This bracket carries one lid lock of a centrifuge: a gear motor that turns a hook.

Datum: the hook's shaft; x back, y up, z along the shaft, with the motor on the −z side of z 0.

- Deck: underside at y 46; M6 screws from above at x −8 and 16, z −17.
- Motor: 37 mm across, 63 long, centred at y −7. Three M3 screws at (±13.4, 0.8) and (0, −22.5).
- Hook: its 19.85 mm journal turns in your part and must set the motor's position.
- Hook's stop: 4 mm pin at (−19.7, −13.8).
- Microswitch, +z side: M3 at (19.2, −3.7) and (41.4, −14).
- Catch sensor: M5 × 0.5 body at (0, 16.5); the catch passes at z 4.5, range 1.5 mm.
- Release cord's end stop: M4 at (32, −25).

The motor gives 0.7 N m. A second bracket shares the lid's pull. Spills may drip on it. 5,000 a year.

One flat plate holds the motor, hook, switch and sensor in place relative to each other, and one bend hangs it from the deck. It is 4 mm S235, laser-cut, bent and zinc-plated. At 4 mm the M6 threads have four turns and the sensor's fine thread eight, so no nuts are needed on the deck's screws. The sensor's face, flush with the plate, is 0.5 mm from the catch.

The hook's journal runs directly in a 20 mm hole, with 0.15 mm of play. The motor's screws have 3.4 mm holes, so the journal centres the motor's shaft before they are tightened.

The flange turns toward the motor and lies above it, in space that is otherwise empty. The upright is 52 mm wide. Only the foot extends to 78 mm, to carry the switch and the cord's stop. The pin is pressed into its hole; at 24 mm from the shaft, 0.7 N m loads it with just 29 N.

The part in CadQuery (millimetres):

```python
"""Lock frame."""

from math import cos, radians, sin
import cadquery as cq


def polar(r, angle):
    return r * cos(radians(angle)), r * sin(radians(angle))


DECK_Z = 290
DECK_T = 4
BOWL_TOP = DECK_Z - DECK_T
LOCK_Z = 240
LOCK_T = 4
BEARING_D = 20
STOP_R = 24
STOP_ANGLE = 215
STOP_D = 4
LOCK_SCREWS = [(x, -17) for x in (-8, 16)]  # x, z in the flange
LOCK_FLANGE = 26
CORD_STOP = (32, -25)
GEAR_SCREWS = [(x, y - 7) for x, y in (polar(15.5, a) for a in (30, 150, 270))]
SWITCH_AT = (30.3, -8.85)
CATCH_SENSOR = (0, 16.5)
SWITCH_SCREWS = [(SWITCH_AT[0] + s * 11.1, SWITCH_AT[1] - s * 5.15) for s in (-1, 1)]


def flange(start, end, y, t, height):
    """A right-angled bend of inside radius t and its leg. It leaves the sheet's edge at y between x = start and x = end, and turns toward -z from the sheet's +z face at z = t."""
    outer, inner = polar(2 * t, 45), polar(t, 45)
    return (
        cq.Workplane("YZ", origin=(start, 0, 0))
        .moveTo(y, t)
        .threePointArc((y + outer[0], outer[1] - t), (y + 2 * t, -t))
        .lineTo(y + 2 * t, t - height)
        .lineTo(y + t, t - height)
        .lineTo(y + t, -t)
        .threePointArc((y + inner[0], inner[1] - t), (y, 0))
        .close()
        .extrude(end - start)
    )


t, top = LOCK_T, BOWL_TOP - LOCK_Z
frame = (
    cq.Workplane("XY")
    .polyline([(-28, -32), (50, -32), (50, 4), (24, 4), (24, top - 2 * t), (-28, top - 2 * t)])
    .close()
    .extrude(t)
    .edges("|Z and (not >Y)")
    .fillet(4)
    .union(flange(-28, 24, top - 2 * t, t, LOCK_FLANGE + t))
)
for d, points in ((BEARING_D, [(0, 0)]), (3.4, GEAR_SCREWS), (3, SWITCH_SCREWS), (5, [CATCH_SENSOR]), (4, [CORD_STOP]), (STOP_D, [polar(STOP_R, STOP_ANGLE)])):
    frame = frame.cut(cq.Workplane("XY").pushPoints(points).circle(d / 2).extrude(t))
frame = frame.cut(cq.Workplane("XZ", origin=(0, top, 0)).pushPoints(LOCK_SCREWS).circle(6 / 2).extrude(t))

result = frame
```
